- Job: the vessel of a stoppered volumetric flask, containing 250 ±0.15 mL at 20 °C when filled to its mark.
- Stopper, from the mouth plane down: ground glass cone, 14.5 mm at the mouth, 12.2 mm at 23 mm deep; its narrower end reaches 31 mm deep. Seated with 10 N.
- Funnel stems up to 10 mm must pass, with air beside them.
- Neck bore 14 to 17 mm. Mark all round, at most 0.4 mm wide, in the neck's lower two thirds, 10 mm or more from any change of diameter.
- At least 5 mL of air above the filled level.
- Height 215 to 225 mm; fits a 90 mm pocket; wall 0.8 mm or more; 90 g or less.
- Stands empty on a 15° slope.
- Lifted full by the neck: 3.3 N.
- Contents must be visible. Meets acetone, bleach, strong acids (never hydrofluoric or hot phosphoric) and 121 °C steam.
- 30,000 a year.

The level must be readable to 0.15 mL, so most of the liquid sits in a wide bulb and the surface stands in a 15.5 mm bore, where 0.15 mL is 0.8 mm. Borosilicate glass 3.3 is clear and bears the liquids and the steam.

The bulb is blown in a mould, 80 mm across with a 1.2 mm wall. Its shoulder slopes 32° from the axis, so it drains. The raised base leaves a standing ring 55 mm across.

Blown walls vary, and 0.1 mm shifts the level by about 10 mm. The neck is therefore long and straight, made of drawn tube fused on at 91 mm, and each flask is marked by its own filling. The mark is fired enamel, 0.3 mm wide, because a groove would weaken the neck.

The socket is ground to the stopper's taper. Below it the bore widens again, which lets the grinding tool run out. A 20.2 mm bead thickens the rim.

CAD program (build123d, mm):

```python
"""Flask, standing on z = 0, with its mouth plane at z = 220."""

from math import cos, pi, radians, sin, sqrt, tan
from build123d import *

JOINT_D = 14.5
JOINT_L = 23
TAPER = 1 / 10  # on the diameter
CAPACITY = 250_000  # mm3
MENISCUS = 220  # mm3 of water that stand above the meniscus's lowest point in this bore
HEIGHT = 220
BULB_D = 80
BELLY_Z = 26
BELLY_R = 37
HEEL_R = 4
DOME_H = 3.1  # the base is pushed up inside its standing ring
SHOULDER_ANGLE = 32  # from the axis
THROAT_R = 15
WALL = 1.2  # of the bulb
NECK_D = 18.5
BORE_D = 15.5
SOCKET_Z = HEIGHT - JOINT_L
SOCKET_WALL = 1.6
STEP_H = 2.6  # the neck closes in to the socket over this height
STEP_R = 3
BEAD_D = 20.2
BEAD_H = 5
BEAD_R = 1.3
BLEND = 1  # in the hollow corner under the rim bead
LEAD_IN = 0.5  # at the mouth
RING_W = 0.3  # ISO 1042 allows 0.4
ENAMEL = 0.04  # thickness of the fired ring


def joint_r(depth):
    """Radius of the ground joint, so far from its wide end."""
    return (JOINT_D - TAPER * depth) / 2


def near(sketch, *points):
    """The corners of a half section that lie nearest to these (r, z)."""
    return [sketch.vertices().sort_by_distance(Vector(point))[0] for point in points]


def bulb_section(inset, neck_d, top):
    """Half section of base, bulb and neck up to top; inset 0 is the outside, WALL the inside."""
    slope = radians(SHOULDER_ANGLE)
    belly = Vector(BULB_D / 2 - BELLY_R, BELLY_Z)  # belly, heel and dome: the centres of three tangent arcs
    heel = Vector(belly.X + sqrt((BELLY_R - HEEL_R) ** 2 - (BELLY_Z - HEEL_R) ** 2), HEEL_R)
    dome_r = (heel.X**2 + DOME_H**2) / (2 * DOME_H) - HEEL_R
    dome = Vector(0, DOME_H - dome_r)
    foot = heel + (dome - heel).normalized() * (HEEL_R - inset)
    hip = heel + (heel - belly).normalized() * (HEEL_R - inset)
    shoulder = belly + Vector(cos(slope), sin(slope)) * (BELLY_R - inset)
    throat = Vector(neck_d / 2, shoulder.Y + (shoulder.X - neck_d / 2) / tan(slope))
    with BuildSketch() as section:
        with BuildLine():
            RadiusArc((0, DOME_H + inset), foot, dome_r + inset)
            RadiusArc(foot, hip, inset - HEEL_R)
            RadiusArc(hip, shoulder, inset - BELLY_R)
            Polyline(shoulder, throat, (neck_d / 2, top), (0, top), (0, DOME_H + inset))
        make_face()
        fillet(near(section, throat), THROAT_R + inset)
    return section.sketch


def flask_outside():
    """Half section of the outside: bulb and neck, step, socket and rim bead."""
    step = (NECK_D / 2, SOCKET_Z - STEP_H / 2)
    waist = (joint_r(JOINT_L) + SOCKET_WALL, SOCKET_Z + STEP_H / 2)
    collar = (joint_r(BEAD_H + BLEND) + SOCKET_WALL, HEIGHT - BEAD_H - BLEND)
    bead = [(BEAD_D / 2, HEIGHT - BEAD_H), (BEAD_D / 2, HEIGHT)]
    with BuildSketch() as section:
        add(bulb_section(0, NECK_D, step[1]))
        Polygon((0, step[1]), step, waist, collar, *bead, (0, HEIGHT), align=None)
        fillet(near(section, step, waist), STEP_R)
        fillet(near(section, *bead), BEAD_R)
        fillet(near(section, collar), BLEND)
    return section.sketch


def socket_line(stock=0):
    """Socket NS 14/23 and its lead-in as (r, z); stock is what is left for grinding."""
    return [(joint_r(JOINT_L) - stock, SOCKET_Z), (joint_r(LEAD_IN) - stock, HEIGHT - LEAD_IN), (joint_r(0) + LEAD_IN - stock, HEIGHT)]


def flask_room(stock=0):
    """Half section of the inside."""
    step = (BORE_D / 2, SOCKET_Z - STEP_H)
    with BuildSketch() as section:
        add(bulb_section(WALL, BORE_D, step[1]))
        Polygon((0, step[1]), step, *socket_line(stock), (0, HEIGHT), align=None)
        fillet(near(section, step), STEP_R)
    return section.sketch


FULL = revolve(bulb_section(WALL, BORE_D, SOCKET_Z), Axis.Y).volume
RING_Z = round(SOCKET_Z - (FULL + MENISCUS - CAPACITY) / (pi * BORE_D**2 / 4), 1)

with BuildPart() as flask:
    with BuildSketch(Plane.XZ):
        add(flask_outside())
        add(flask_room(), mode=Mode.SUBTRACT)
        with Locations((NECK_D / 2, RING_Z)):  # ring mark: a line of enamel, fired onto the uncut neck
            Rectangle(2 * ENAMEL, RING_W, align=(Align.CENTER, Align.MAX))
    revolve(axis=Axis.Z)

result = flask.part
```
